- Turns the rotation of a lead screw into travel on a desktop router's slides.
- Four per machine, all alike: 2,000 a year.
- Screw: rolled steel, 10 mm across, 3 mm lead, round root, straight 60° flanks from 8.65 mm outward, flat crest 0.75 mm wide. Its axis is parallel to the plate that the nut drives, 10 mm above it.
- Plate: 12 mm thick, with an 8 mm seat 6.5 deep and a 5.5 mm hole on through for an M5 screw from behind.
- Room on the plate: 13 mm round the seat's centre and 25 mm high.
- Thrust up to 117 N either way at up to 1,000 rpm, and 175 N at rest. Axial play at most 0.1 mm when new.
- Plate and screw are never quite square, so the nut must line itself up before it is fixed.

A nut that stands on its plate with the thread across it can be a plain turned piece. It is free-cutting brass, which runs well on steel, 16 mm in diameter and 18 mm high.

A 7.95 mm spigot sits in the plate's 8 mm seat. The nut swivels on it until the screw has lined it up, and then one M5 screw from behind clamps it. That thread starts in the spigot and stops short of the lead screw.

The cross thread is cut last, in soft jaws. Its bore is 8.6 mm and its outer diameter 10.2 mm, so it is free at root and crest and bears only on the straight flanks. The groove leaves 0.07 mm of axial play.

Across 16 mm there are four to five turns in contact, each with π × (5² - 4.3²) = 20 mm² of flank. At 175 N the pressure is about 2 MPa. Wear will add to the play, and then the nut is replaced.

The model, in FreeCAD:

```python
"""Lead nut. z = 0 is its seat; the thread for the 10 x 3 screw runs along x."""

import math
import FreeCAD as App
import Part
from FreeCAD import Vector

core = {3: 2.5, 4: 3.3, 5: 4.2, 8: 6.8}  # tap drills
edge_break = 0.5
track_offset = 10  # lead screw's axis above the plate that the nut drives
lead_d = 10
lead = 3
thread_angle = 60
nut_d = 16
nut_h = 18
nut_spigot_d = 7.95
nut_spigot_h = 6
nut_bore, nut_thread_d, nut_thread_tip = 8.6, 10.2, 0.7  # it bears on the straight flanks


def outline(corners):
    """A closed wire through corners (radius, z), in the XZ plane."""
    points = [Vector(x, 0, z) for x, z in corners]
    return Part.makePolygon(points + points[:1])


def turned(profile):
    """Revolves corners (radius, z) about Z."""
    return Part.Face(outline(profile)).revolve(Vector(0, 0, 0), Vector(0, 0, 1), 360)


def thread_groove(floor, mouth_r):
    """One turn of a groove of the 10 x 3 thread, about Z and starting toward X; floor has the corners from which the flanks rise."""
    floor_r, floor_half = floor[0]
    mouth_half = floor_half + abs(mouth_r - floor_r) * math.tan(math.radians(thread_angle / 2))
    profile = outline([*floor, (mouth_r, -mouth_half), (mouth_r, mouth_half)])
    helix = Part.makeHelix(lead, lead, mouth_r)
    return Part.Wire(helix).makePipeShell([profile], True, True)


r, spigot = nut_d / 2, nut_spigot_d / 2

# The screw's axis: z turns to x, x to y and y to z
screw_axis = App.Placement(Vector(0, 0, track_offset), App.Rotation(Vector(1, 1, 1), 120))
groove = thread_groove([(nut_thread_d / 2, s * nut_thread_tip / 2) for s in (1, -1)], nut_bore / 2 - 0.1)
groove.Placement = screw_axis
bore = Part.makeCylinder(nut_bore / 2, 2 * nut_d, Vector(0, 0, -nut_d))
bore = bore.transformed(screw_axis.toMatrix())

part = turned([(0, -nut_spigot_h), (spigot - edge_break, -nut_spigot_h), (spigot, edge_break - nut_spigot_h), (spigot, 0), (r, 0), (r, nut_h - 1), (r - 1, nut_h), (0, nut_h)])
part = part.cut(bore)
for k in range(-4, 4):
    part = part.cut(groove.translated(Vector(k * lead, 0, 0)))

bottom = Vector(0, 0, -nut_spigot_h)
part = part.cut(Part.makeCylinder(5 / 2, track_offset - lead_d / 2 - 0.5 + nut_spigot_h, bottom))
part = part.cut(Part.makeCylinder(core[5] / 2, track_offset + nut_spigot_h, bottom))

result = part
Part.show(result)
```
